A robot's forearm carries its servos and wiring on an open deck, to be covered. It is 1,000 covers a year.

x runs from the elbow's axis toward the quill, and heights are from the deck.
- Deck edge: drawn tight round radii of 55 mm at x = 5 and 45 mm at x = 265. A ledge 3 mm wide and 4.3 mm deep runs round it.
- M4 threads at x = 15, y = ±48 and x = 225, y = ±36.5.
- Servos 40 mm square: 96 mm high at x = 60, 99 mm at x = 106. The top 20 mm of each is a round encoder, 36 mm across. A bracket at the elbow reaches 103 mm.
- These show through: a 60 mm conduit swivel at x = 0, a 22 mm lamp at x = 60, a 14 mm button at x = 212, y = 17 (head from 33 to 42 mm), and a 34 mm buffer at x = 265, from 51 mm up. The buffer stands on a sleeve of its own width, which widens to 52 mm below 27 mm. Through both rises the 20 mm quill, with a 35 mm stop collar near its top.
- Air fittings under the deck's edge, x = 67 to 100, should be partly screened.
- It lifts straight off along the conduit, once the conduit's elbow is opened and the stop collar is off the quill. It has no wire attached, and bears no load.

The contents are tall at the elbow and low at the quill, so the hood is 107 mm high over the servos and slopes down to about 30 mm. A free shape like this, with openings and screw seats, suits an injection moulding. PC-ABS with a 2.5 mm wall is stiff enough for a part without load.

It draws straight off its core. The rim has 1° of draft and the hood leans in by at least 2°. Inside corners of the hood are rounded by 1.25 mm, half the wall. Those along the rim, at the feet of the 1 mm bosses round lamp and swivel, and on the scallops' floors are drawn sharp. Before the mould is made, round the hood's foot outside by 1.25 mm and the bosses' feet by 0.5 mm. Inside the rim only 0.4 mm fits, for the deck's edge lies there, and on the scallops' floors 0.2 mm, for the screws' heads come that near the wall; round these by that much.

The rim drops over the deck's ledge, which locates it. Four scallops, open to the top, let a key reach the screws on 3 mm seats. Openings clear the swivel by 0.8 mm, and lamp and button by 0.4 mm, all round, so these stay on the forearm when the cover lifts. The button comes up through a level ledge. A collar, joined to the slope by a cove, surrounds the buffer's sleeve with 0.4 mm to spare. Its 34.8 mm bore passes the buffer but not the 35 mm stop collar, which must come off the quill before the cover lifts. Prop the quill first, for the stop collar keeps it from falling through. At the sides, a skirt reaches 30 mm below the deck to screen the air fittings.

The model, in CadQuery:

```python
"""Forearm cover. The elbow's axis is at x = 0, the quill at x = -265 and the deck at z = 370: x and y run against the brief's."""

import math
import cadquery as cq

OUTER_LINK = 265
QUILL_X = -OUTER_LINK
CHASSIS_TOP = 370
RIM_LOW, RIM_TOP, COVER_TOP, COVER_WALL, RIM_STEP = 366, 373, 477, 2.5, 3
RIM_NOSE, RIM_BACK, RIM_BACK_X = 45, 55, -5
SKIRT_LOW, SKIRT_BACK = 340, -42
SKIRT_LINE = [(-126, RIM_LOW), (-111, 357), (-97, 347), (-78, SKIRT_LOW)]
HOOD = [(-307, 399, 0.04, 19, 21), (-285, 400, 0.04, 24, 24), (-265, 404, 0.05, 29, 26), (-243, 409, 0.06, 34, 30), (-222, 414, 0.07, 37, 34), (-206, 420, 0.08, 37, 35),
        (-184, 434, 0.09, 34, 33), (-158, 451, 0.1, 26, 25), (-136, 467, 0.1, 17, 16), (-123, 473, 0.1, 12, 11), (-107, 476, 0.105, 8, 8), (-90, COVER_TOP, 0.105, 6, 6),
        (-10, COVER_TOP, 0.13, 5, 5), (15, COVER_TOP, 0.11, 5, 5), (47, COVER_TOP, 0.06, 4, 4)]
SCALLOPS = [(-225, 36.5, 32.5, 9), (-15, 48, 44, 12.5)]  # x, y of the screw, y of the hollow's back, its radius
COLLAR_X, COLLAR_R, COLLAR_TOP = QUILL_X + 1.5, 20.5, 421
COLLAR_FOOT, COLLAR_SLOPE, COLLAR_COVE = 404.6, 12, 2.5  # a cove joins the collar to the sloping hood
LAMP_X, LAMP_BOSS, SWIVEL_BOSS, BOSS_TOP = -60, 25, 67, COVER_TOP + 1
BUTTON_AT, BUTTON_LEDGE = (-212, -17), 407
BUFFER_D = 34
SWIVEL_D = 60
CLEARANCE = {3: 3.4, 4: 4.5, 5: 5.5, 6: 6.6, 8: 9}
SIDES = (-1, 1)


def polar(r, angle, x=0, y=0):
    return x + r * math.cos(math.radians(angle)), y + r * math.sin(math.radians(angle))


def between(table, x):
    """A table's row at x."""
    k = min(max(sum(row[0] <= x for row in table), 1), len(table) - 1)
    t = min(max((x - table[k - 1][0]) / (table[k][0] - table[k - 1][0]), 0), 1)
    return [a + (b - a) * t for a, b in zip(table[k - 1][1:], table[k][1:])]


def cone(r_low, r_top, low, top, x=0, y=0):
    """An upright cone between two heights."""
    return cq.Solid.makeCone(r_low, r_top, top - low, cq.Vector(x, y, low))


MOULD_DRAFT = math.tan(math.radians(1))
COVER_FILLET = COVER_WALL / 2
LAMP, BUTTON, COVER_PLAY = (16, 22, 12, 5, 0.82), (12, 14, 9, 18, 0.75), 0.4


def rim_tangents(less=0):
    """Where the rim's straight side meets its nose and its back."""
    angle = 90 + math.degrees(math.asin((RIM_BACK - RIM_NOSE) / (RIM_BACK_X - QUILL_X)))
    return polar(RIM_NOSE - less, angle, QUILL_X), polar(RIM_BACK - less, angle, RIM_BACK_X)


def rim_outline(less, z):
    (x0, y0), (x1, y1) = rim_tangents(less)
    return (
        cq.Workplane(origin=(0, 0, z))
        .moveTo(x0, y0)
        .threePointArc((QUILL_X - RIM_NOSE + less, 0), (x0, -y0))
        .lineTo(x1, -y1)
        .threePointArc((RIM_BACK_X + RIM_BACK - less, 0), (x1, y1))
        .close()
        .val()
    )


def rim(low, top, wall=0):
    """The drafted rim between two heights."""
    return cq.Solid.makeLoft([rim_outline(wall + (z - RIM_LOW) * MOULD_DRAFT, z) for z in (low, top)], True)


def hood(wall=0):
    """The cover's hood, or with a wall the room under it. Half sections fan round nose and back; each is a wall, a shoulder and a roof."""
    less = RIM_STEP + wall
    nose, back = RIM_NOSE - less, RIM_BACK - less
    nose_end, back_start = rim_tangents(less)
    path = (
        cq.Workplane()
        .moveTo(QUILL_X - nose, 0)
        .threePointArc(polar(nose, 135, QUILL_X), nose_end)
        .lineTo(*back_start)
        .threePointArc(polar(back, 45, RIM_BACK_X), (RIM_BACK_X + back, 0))
        .wire()
        .val()
    )
    count, fan, low = 32, 8, RIM_TOP - 1 - 2 * wall
    feet = sorted((path.positionAt(k / count) for k in range(count + 1)), key=lambda p: p.x)
    crest = [p.x for p in feet]
    for k in range(fan):
        crest[k] = QUILL_X - 9 + (feet[fan].x - QUILL_X + 9) * (k / fan) ** 1.8
        crest[-1 - k] = 8 + (feet[-1 - fan].x - 8) * (k / fan) ** 1.8

    def height(x):
        rise = (between(HOOD, x + 4)[0] - between(HOOD, x - 4)[0]) / 8
        return between(HOOD, x)[0] - wall * math.hypot(1, rise)

    def section(start, x):
        _, lean, wide, high = between(HOOD, start.x)
        wide, high, way = wide - wall, high - wall, (cq.Vector(x, 0, 0) - start).normalized()

        def at(inward, z):
            return start + way * inward + cq.Vector(0, 0, z)

        def inset(z):
            return (z - RIM_TOP) * lean

        top = height(at(inset(height(start.x)) + wide, 0).x)
        a, b, end = at(inset(top - high), top - high), at(inset(top) + wide, top), cq.Vector(x, 0, height(x))
        corner = at(inset(top), top - (end.z - top) * wide / (end - b).Length / 2)
        return cq.Wire.assembleEdges([
            cq.Edge.makeLine(at(inset(low), low), a),
            cq.Edge.makeBezier([a, a + (corner - a) * 0.6, b + (corner - b) * 0.6, b]),
            cq.Edge.makeLine(b, end),
        ])

    loft = cq.Solid.makeLoft([section(start, x) for start, x in zip(feet, crest)])
    half = [face for face in loft.Faces() if face.geomType() != "PLANE"]
    skin = [*half, *(face.mirror("XZ") for face in half)]
    foot = [edge for face in skin for edge in face.Edges() if abs(edge.positionAt(0.5).z - low) < 0.01]
    floor = cq.Face.makeFromWires(cq.Wire.assembleEdges(foot))
    return cq.Workplane(obj=cq.Solid.makeSolid(cq.Shell.makeShell([*skin, floor])).fix())


def cut_rounded(body, cutter):
    """Cuts, and rounds the corner in which the cutter meets the hood."""
    cutter_edges = cq.Compound.makeCompound(cutter.Edges())

    def is_corner(edge):
        if edge.BoundingBox().zmax <= RIM_TOP + 1:
            return False
        middle = cq.Vertex.makeVertex(*edge.positionAt(0.5).toTuple())
        return cutter.distance(middle) < 0.01 and cutter_edges.distance(middle) > 0.01

    return body.cut(cutter).edges().filter(is_corner).fillet(COVER_FILLET)


def ledge_cutter(grow):
    x, y = BUTTON_AT

    def ledge(d):
        x0, x1, y0, y1 = x - 27 - d, x + 13 + d, -60, y + 10.5 + d
        return cq.Sketch().push([((x0 + x1) / 2, (y0 + y1) / 2)]).rect(x1 - x0, y1 - y0).reset().vertices().fillet(10 + d).reset()

    low, top = BUTTON_LEDGE - grow, BUTTON_LEDGE + 30
    return (
        cq.Workplane(origin=(0, 0, low))
        .placeSketch(ledge(grow), ledge(grow + 1.5).moved(cq.Location((0, 0, top - low))))
        .loft(ruled=True)
        .faces("<Z")
        .edges()
        .fillet(COVER_FILLET + grow)
        .val()
    )


def hollows(body, grow=0):
    """Cuts the screws' scallops and the button's ledge, or with a wall what they take from the room."""
    floor = CHASSIS_TOP if grow else RIM_TOP
    cutters = [cone(r + grow, r + grow + 1.2, floor, COVER_TOP, x, side * (back + r)) for x, _, back, r in SCALLOPS for side in SIDES]
    for cutter in [*cutters, ledge_cutter(grow)]:
        body = cut_rounded(body, cutter) if grow else body.cut(cutter)
    return body


def under_skirt(reach=500):
    """All that lies under the cover's lower edge, seen from the side."""
    return (
        cq.Workplane("XZ")
        .moveTo(*SKIRT_LINE[0])
        .lineTo(-reach, RIM_LOW)
        .lineTo(-reach, 200)
        .lineTo(reach, 200)
        .lineTo(reach, RIM_LOW)
        .lineTo(SKIRT_BACK + 7, RIM_LOW)
        .threePointArc((SKIRT_BACK + 2.4, RIM_LOW - 1.7), (SKIRT_BACK + 1, RIM_LOW - 5.5))
        .lineTo(SKIRT_BACK, SKIRT_LOW)
        .lineTo(*SKIRT_LINE[-1])
        .spline(SKIRT_LINE[-2::-1], tangents=[(-1, 0), (-1, 0.25)], includeCurrent=True)
        .close()
        .extrude(100, both=True)
    )


def collar_cove():
    """The cove leaves the collar in an arc, and runs on straight into the hood."""
    levels = [polar(COLLAR_COVE, 180 + angle, COLLAR_R + COLLAR_COVE, COLLAR_FOOT + COLLAR_COVE) for angle in (0, 22, 45)]
    levels += [polar(run, -45, *levels[-1]) for run in (2, 5)]
    stretch = 1 / math.cos(math.radians(COLLAR_SLOPE))
    return cq.Solid.makeLoft([
        cq.Wire.makeEllipse(r * stretch, r, cq.Vector(0, 0, 0), cq.Vector(0, 0, 1), cq.Vector(1, 0, 0))
        .moved(cq.Location((COLLAR_X, 0, z), (0, -COLLAR_SLOPE, 0)))
        for r, z in levels
    ])


def collar(r_low, r_top, low, top, r):
    """A cone at the collar, its upper edge rounded."""
    return cq.Workplane(obj=cone(r_low, r_top, low, top, COLLAR_X)).faces(">Z").edges().fillet(r)


def cover_outside():
    outside = (
        hollows(hood())
        .union(rim(SKIRT_LOW - 2, RIM_TOP))
        .union(collar(COLLAR_R + 0.5, COLLAR_R, 390, COLLAR_TOP, 0.8))
        .union(collar_cove())
    )
    for x, d in ((LAMP_X, LAMP_BOSS), (0, SWIVEL_BOSS)):
        outside = outside.union(cone(d / 2 + 0.3, d / 2, COVER_TOP - 1, BOSS_TOP, x))
    return outside


def cover_room():
    buffer_r = BUFFER_D / 2 + COVER_PLAY
    r, top = COLLAR_R - COVER_WALL, COLLAR_TOP - COVER_WALL
    return (
        hollows(hood(COVER_WALL), COVER_WALL)
        .union(rim(SKIRT_LOW - 3, CHASSIS_TOP, COVER_WALL))
        .union(cone(buffer_r + 0.4, buffer_r, 385, COLLAR_TOP, QUILL_X))
        .union(collar(r + 0.6, r, 385, top, COVER_FILLET))
    )


def cover_openings(body):
    for d, x, y, z in ((SWIVEL_D + 0.8, 0, 0, BOSS_TOP), (LAMP[1], LAMP_X, 0, BOSS_TOP), (BUTTON[1], *BUTTON_AT, BUTTON_LEDGE)):
        r = d / 2 + COVER_PLAY
        body = body.cut(cone(r, r + 0.1, z - 5, z + 1, x, y))
    screws = (
        cq.Workplane(origin=(0, 0, CHASSIS_TOP - 1))
        .pushPoints([(x, side * y) for x, y, *_ in SCALLOPS for side in SIDES])
        .circle(CLEARANCE[4] / 2)
        .extrude(RIM_TOP - CHASSIS_TOP + 2)
    )
    return body.cut(screws)


cover = cover_outside().cut(cover_room()).cut(under_skirt())
result = cover_openings(cover)
```
